Please design the cover over the upright motor at the rear of a painting robot's turret. It closes a room that is flushed with air and kept above booth pressure.

Measure x and y from the turret's turning axis and z from the floor. The turret's rim is flat at z = 565, 23 mm wide, with outer corners at (332, ±114), (137, 207), (56, 140), (56, -190) and (108, -240), all of 26 mm radius. A seal 1.6 mm thick when squeezed lies on it. The rim can be tapped wherever you need it.

The motor stands at (165, 0). Its top cap is 104 mm across and ends at z = 597; a plug on its side reaches y = -79, up to z = 588. A 6 mm air tube ends at (190, 0, 725) and must blow freely into the top. Outside the rim stands a cast conduit box, fitted after the hood; its nearest edge is upright at (80, 161.6), from z = 566 to 650.

If the air regulator fails, the room reaches 1.5 kPa. Outside there are solvent, overspray and wiping. We need 300 a year.

The hood is a deep, closed shell with little load: 1.5 kPa on less than 0.1 m² lifts it with under 150 N. Sealing and shape decide it. At 300 a year a sand casting in A356 gives the shell and a stiff rim in one piece, with only the rim and screw seats machined.

A low plinth follows the turret's outline, and a narrower crown rises from it to z = 750. The roof is 5 mm thick, which leaves 17 mm above the air tube. The crown's sides lean 10° and the plinth's 3°, so the pattern draws easily. Inside the rim an upright wall would drag on the sand for 22 mm, so it has 2° of draft, opening toward the seal, where the rim keeps its 23 mm. The crown clears the motor's cap by more than 20 mm. The plinth clears the conduit box's edge by only 1.3 mm, which a sand casting's tolerance can use up: where a casting stands proud on that side, mill it back to the outline along with the rim.

Ten M6 screws stand evenly round the rim, 12 mm in from its edge. Their heads sit in 11 mm counterbores on 19.4 mm of metal, so the rim presses the seal evenly between them. The outside is painted; its edges are rounded by 6 and 24 mm for wiping. Two places would still hold overspray and solvent: a sharp corner at the crown's foot, and the wells, in which the screw heads lie 4 mm deep. So the foot has a 5 mm fillet, and each well is closed flush by a push-in cap of solvent-proof PA6, 11 mm across and 4 mm high. The caps go in once the hood is screwed down, and new ones are fitted each time it has been off.

The model, in CadQuery:

```python
"""Hood."""

import math
import cadquery as cq

PRINT = 25  # how far a cored opening runs on past its face
GASKET_GAP = 1.6
CLEAR = {3: 3.4, 4: 4.5, 5: 5.5, 6: 6.6, 8: 9, 10: 11, 12: 13.5, 16: 17.5}


def tan(degrees):
    return math.tan(math.radians(degrees))


def rounded(corners, z=0, inset=0, least=2):
    """The wire inside corners (u, v, radius), anticlockwise, drawn in by inset."""
    path = cq.Workplane("XY", origin=(0, 0, z))
    for k, (u, v, r) in enumerate(corners):
        here = cq.Vector(u, v)
        a = (here - cq.Vector(*corners[k - 1][:2])).normalized()
        b = (cq.Vector(*corners[(k + 1) % len(corners)][:2]) - here).normalized()
        inward = cq.Vector(-a.y - b.y, a.x + b.x) * (1 / (1 + a.dot(b)))
        radius = max(r - inset, least)
        centre = here + inward * (inset + radius)
        start = centre + cq.Vector(a.y, -a.x) * radius
        middle = centre - inward.normalized() * radius
        end = centre + cq.Vector(b.y, -b.x) * radius
        path = path.lineTo(start.x, start.y) if k else path.moveTo(start.x, start.y)
        path = path.threePointArc((middle.x, middle.y), (end.x, end.y))
    return path.close().val()


def along_rim(corners, inset, count):
    """Evenly spaced screw places round an outline."""
    rim = rounded(corners, inset=inset)
    return [(round(p.x), round(p.y)) for p in rim.positions([(k + 0.25) / count for k in range(count)])]


def slab(outline, start, end, draft, edge=0, inset=0):
    """An outline drawn upward: it narrows toward the end by the draft, and its edge there is rounded."""
    narrow = inset + (end - start) * tan(draft)
    wires = [rounded(outline, z, i, edge + 2) for z, i in ((start, inset), (end, narrow))]
    body = cq.Workplane(obj=cq.Solid.makeLoft(wires, True))
    if edge:
        body = body.faces(">Z").edges().fillet(edge)
    return body


HOOD_PLAN, HOOD_Z, HOOD_RIM = [(332, -114, 26), (332, 114, 26), (137, 207, 26), (56, 140, 26), (56, -190, 26), (108, -240, 26)], 565, 23
HOOD_SCREWS = along_rim(HOOD_PLAN, 12, 10)
HOOD_Z0, HOOD_STEP, HOOD_TOP, COVER_WALL = HOOD_Z + GASKET_GAP, 596, 750, 5
HOOD_CROWN = [(304, -92, 32), (304, 96, 32), (136, 176, 32), (82, 130, 32), (82, -134, 32)]
FOOT_BLEND = 5  # at the crown's foot, where a sharp corner would hold overspray
RIM_DRAFT = 2  # of the wall inside the rim, which opens toward the seal


def hood_outside():
    body = slab(HOOD_PLAN, HOOD_Z0, HOOD_STEP, 3, 6).union(slab(HOOD_CROWN, HOOD_STEP - 8, HOOD_TOP, 10, 24))
    # the crown's foot is the only inner outline of any face
    foot = [edge for face in body.faces().vals() for wire in face.innerWires() for edge in wire.Edges()]
    return body.newObject(foot).fillet(FOOT_BLEND)


def hood_room():
    rim = slab(HOOD_PLAN, HOOD_Z0 - PRINT, HOOD_STEP - 7, RIM_DRAFT, inset=HOOD_RIM - PRINT * tan(RIM_DRAFT))  # HOOD_RIM at the seal
    return rim.union(slab(HOOD_CROWN, HOOD_STEP - 8, HOOD_TOP - COVER_WALL, 10, 19, COVER_WALL))


HOOD_SEAT_Z, COVER_SEAT_D = HOOD_STEP - 10, 11  # a push-in cap of PA6, 4 high, closes each well flush over its screw

result = (
    hood_outside()
    .cut(hood_room())
    .copyWorkplane(cq.Workplane("XY", origin=(0, 0, HOOD_STEP)))
    .pushPoints(HOOD_SCREWS)
    .cboreHole(CLEAR[6], COVER_SEAT_D, HOOD_STEP - HOOD_SEAT_Z)
)
```
